On a robotic mower, this part joins a front wheel's gearmotor, its shaft and its suspension. Distances run along the axle from the gearmotor's mounting face toward the wheel.

- Gearmotor: 52 mm square flange, four M4 screws on a 60 mm circle at 45°, reaching 6.5 mm in; a 28 mm pilot 1.8 mm high; a 36 x 2 O-ring.
- Shaft: two 6001 bearings at 2 to 10 and 19 to 27 mm, then a 12 x 22 x 7 lip seal.
- Suspension arm: a 35 mm plain bush from 7 to 33 mm, in which this part turns and must stay.
- Torque link: a fork with an 8.4 mm gap centred at 4 mm, and a 6 mm pin 38 mm below the axle.
- The wheel's hub begins at 38 mm.
- Loads: 15 N·m about the axle; 200 N across the shaft at 68 mm.
- Hosed and muddy. 40,000 a year, one version for both sides.

Everything here is arranged round one axle, so I make it one A380 die casting: a square flange, a barrel and a lever.

A single 28 mm bore, 27 mm deep, takes both bearings and the gearmotor's pilot, so they line up without adjustment. A 22 mm bore beyond it holds the seal and leaves a shoulder for the outer bearing. Outside, the barrel is turned to 34.95 mm as the journal for the bush, which leaves a 3.5 mm wall round the bearings. A circlip groove at 33.1 mm keeps it in the arm.

The link takes 15 / 0.038 = 395 N. The lever is 20 mm wide and 7 mm thick where it leaves the flange, and sees about 10 MPa there. Its boss is 8 mm thick, to fill the fork.

The gearmotor's face is cast with 1.2 mm of stock, then machined flat with an O-ring groove 1.54 mm deep. The barrel ends at 37 mm, 1 mm short of the hub.

The part in FreeCAD (millimetres):

```python
"""Drive housing. One casting for both sides: flange for the gearbox, barrel for the wheel's bearings, and at +x the lever for the link."""

import math
import FreeCAD as App
import Part
from FreeCAD import Vector


def tan(angle):
    return math.tan(math.radians(angle))


def polar(radius, angle):
    return Vector(radius * math.cos(math.radians(angle)), radius * math.sin(math.radians(angle)), 0)


def ring(radius, count, first=0):
    return [polar(radius, first + 360 * k / count) for k in range(count)]


DRIVE_SCREWS = ring(30, 4, 45)
DRIVE_FLANGE = 26
BARREL = 35
BARREL_END = 37
EYE_BUSH = (39, 47, 2)
EYE_Z = (9, 33)
TORQUE_ARM = 38
LEVER_THICK = 8
FACE_RING = (36, 2)
B6001 = (12, 28, 8)
WHEEL_BEARINGS, WHEEL_SEAL, FACE_STOCK = (2, 19), (12, 22, 7), 1.2  # the gearbox's face is cast with stock
DECK_PIN = 6


def outline(points, z=0, r=0, inset=0):
    """A closed wire at height z through convex, counterclockwise corners (x, y), moved inward by inset."""
    points = [Vector(x, y, z) for x, y in points]
    corners = []
    for before, p, after in zip(points[-1:] + points[:-1], points, points[1:] + points[:1]):
        u, v = (p - before).normalize(), (after - p).normalize()
        turn = u.getAngle(v)
        inward = Vector(0, 0, 1).cross(u + v).normalize()
        at = p + inward * (inset / math.cos(turn / 2))
        if r:
            radius = r - inset
            reach = radius * math.tan(turn / 2)
            corners.append((at - u * reach, at + inward * (radius / math.cos(turn / 2) - radius), at + v * reach))
        else:
            corners.append((at,))
    edges = []
    for corner, following in zip(corners, corners[1:] + corners[:1]):
        if len(corner) > 1:
            edges.append(Part.Arc(*corner).toShape())
        edges.append(Part.LineSegment(corner[-1], following[0]).toShape())
    return Part.Wire(edges)


def drafted(points, z0, z1, r=0, draft=1):
    """An outline at z0, drawn to z1 and narrowing on the way by the draft."""
    return Part.makeLoft([outline(points, z0, r), outline(points, z1, r, (z1 - z0) * tan(draft))], True, True)


def groove(inner, outer, z0, z1):
    """A ring about z between two radii."""
    base = Vector(0, 0, z0)
    return Part.makeCylinder(outer, z1 - z0, base).cut(Part.makeCylinder(inner, z1 - z0, base))


def bore(d, depth, lead=0.5):
    """A machined hole up from z = 0, with its lead-in."""
    base = Vector(0, 0, -0.01)
    hole = Part.makeCylinder(d / 2, depth + 0.01, base)
    return hole.fuse(Part.makeCone(d / 2 + lead + 0.01, d / 2, lead + 0.01, base))


seat, r, stock = WHEEL_BEARINGS[1] + B6001[2], BARREL / 2 - 0.025, FACE_STOCK
shoulder = EYE_Z[0] - EYE_BUSH[2]

f = DRIVE_FLANGE
flange = drafted([(-f, -f), (f, -f), (f, f), (-f, f)], -stock, shoulder, r=6, draft=2)
lever = drafted([(20, -12), (TORQUE_ARM, -6), (TORQUE_ARM, 6), (20, 12)], -stock, shoulder, draft=2)
height = LEVER_THICK + stock
lever_end = Part.makeCone(7, 7 - height * tan(2), height, Vector(TORQUE_ARM, 0, -stock))

barrel = Part.makeCylinder(r, BARREL_END - 1, Vector(0, 0, 1))
barrel = barrel.makeChamfer(1, [e for e in barrel.Edges if e.CenterOfMass.z > BARREL_END - 0.01])

housing = flange.multiFuse([lever, lever_end, barrel]).removeSplitter()

# the gearbox's face
housing = housing.cut(Part.makeCylinder(60, 2, Vector(0, 0, -2)))

cuts = [
    groove(BARREL / 2 - 1, r + 1, EYE_Z[1] + 0.1, EYE_Z[1] + 1.7),  # for a DIN 471 circlip
    groove(FACE_RING[0] / 2 - 0.25, FACE_RING[0] / 2 + 2.25, -1, 0.77 * FACE_RING[1]),
    bore(B6001[1], seat),
    Part.makeCylinder(WHEEL_SEAL[1] / 2, BARREL_END + 2 - seat, Vector(0, 0, seat - 1)),
    bore(DECK_PIN, LEVER_THICK + 1).translated(Vector(TORQUE_ARM, 0, 0)),
]
cuts += [Part.makeCylinder(2, 9, p + Vector(0, 0, -1)) for p in DRIVE_SCREWS]
for tool in cuts:
    housing = housing.cut(tool)

result = housing.removeSplitter()
Part.show(result)
```
